Hardwood rails of a keyboard frame are glued to an end block, and this piece secures the outside of the corner should the glue let go. Seen from above, the rail's outer face and the block's face meet at 81.6°. The rail is 50 mm high. Along the block there is 31 mm of free face before the next fitting; along the rail nothing is in the way. Allow for 100 N drawing the rail straight off the block. The fasteners are 2.9 × 16 mm tapping screws, two into the rail and two into the block. The frame is indoors and in sight, and pupils' hands reach the corner. Each instrument has two such corners, one a mirror image of the other, which makes 800 a year.

The piece is a bent steel angle, set to 81.6° so that both legs lie flat on the wood. I use 1.5 mm DC01 sheet, which bends to a 1.5 mm inside radius.

The legs are 22 mm long, inside the 31 mm available, and 46 mm high, just under the rail's height. Each has two 3.4 mm holes, 14 mm from the corner and 17 mm above and below the middle. The wide spacing resists twisting, and the holes stay clear of the bend.

If the joint opens, the leg on the block bends between screws and corner: 100 × 14 = 1,400 N·mm. Across the two holes the section modulus is 14.7 mm³, which gives about 95 MPa. That is below the yield of this soft steel.

The piece is the same above and below its middle, so turned over it fits the mirrored corner too. Free corners are rounded to 2 mm for hands. It is laser-cut, brushed free of burrs, bent and coated; clearance holes need no masking.

The model, in CadQuery:

```python
"""High angle."""

import cadquery as cq
from math import atan, cos, degrees, radians, sin, tan

PITCH = 43
SHORTER = 8
NODE = 0.21
OUTER = 1 - NODE
NATURAL = 1
HIGH = -1
SHEET, BEND_R = 1.5, 1.5  # thickness and inside bend radius
ANGLE_LEG, ANGLE_H, ANGLE_CORNER, ANGLE_HOLE_AT, ANGLE_HOLE_Z = 22, 46, 2, 14, (-17, 17)
SCREW_HOLE = 3.4


def slant(row, line):
    return row * atan(line * SHORTER / PITCH)


def angle_opening(end):
    return 90 + end * degrees(slant(NATURAL, OUTER))


end = HIGH

opening = angle_opening(end)
way = cq.Vector(sin(radians(opening)), cos(radians(opening)), 0)
back = cq.Vector(-way.y, way.x, 0) * SHEET
inside = cq.Vector(SHEET, SHEET / tan(radians(opening / 2)), 0)

angle = (
    cq.Workplane("XY")
    .workplane(offset=-ANGLE_H / 2)
    .polyline([(0, 0), way * ANGLE_LEG, way * ANGLE_LEG + back, inside, (SHEET, ANGLE_LEG), (0, ANGLE_LEG)])
    .close()
    .extrude(ANGLE_H)
)
angle = angle.edges("|Z").edges(cq.selectors.NearestToPointSelector((0, 0, 0))).fillet(BEND_R + SHEET)
angle = angle.edges("|Z").edges(cq.selectors.NearestToPointSelector(inside.toTuple())).fillet(BEND_R)
angle = angle.edges().filter(lambda e: abs(e.Length() - SHEET) < 0.01).fillet(ANGLE_CORNER)

# two screws into the block, then two into the rail
for leg in (cq.Plane.named("YZ"), cq.Plane(origin=(0, 0, 0), xDir=way, normal=back)):
    holes = (
        cq.Workplane(leg)
        .pushPoints([(ANGLE_HOLE_AT, z) for z in ANGLE_HOLE_Z])
        .circle(SCREW_HOLE / 2)
        .extrude(SHEET)
    )
    angle = angle.cut(holes)

result = angle
```
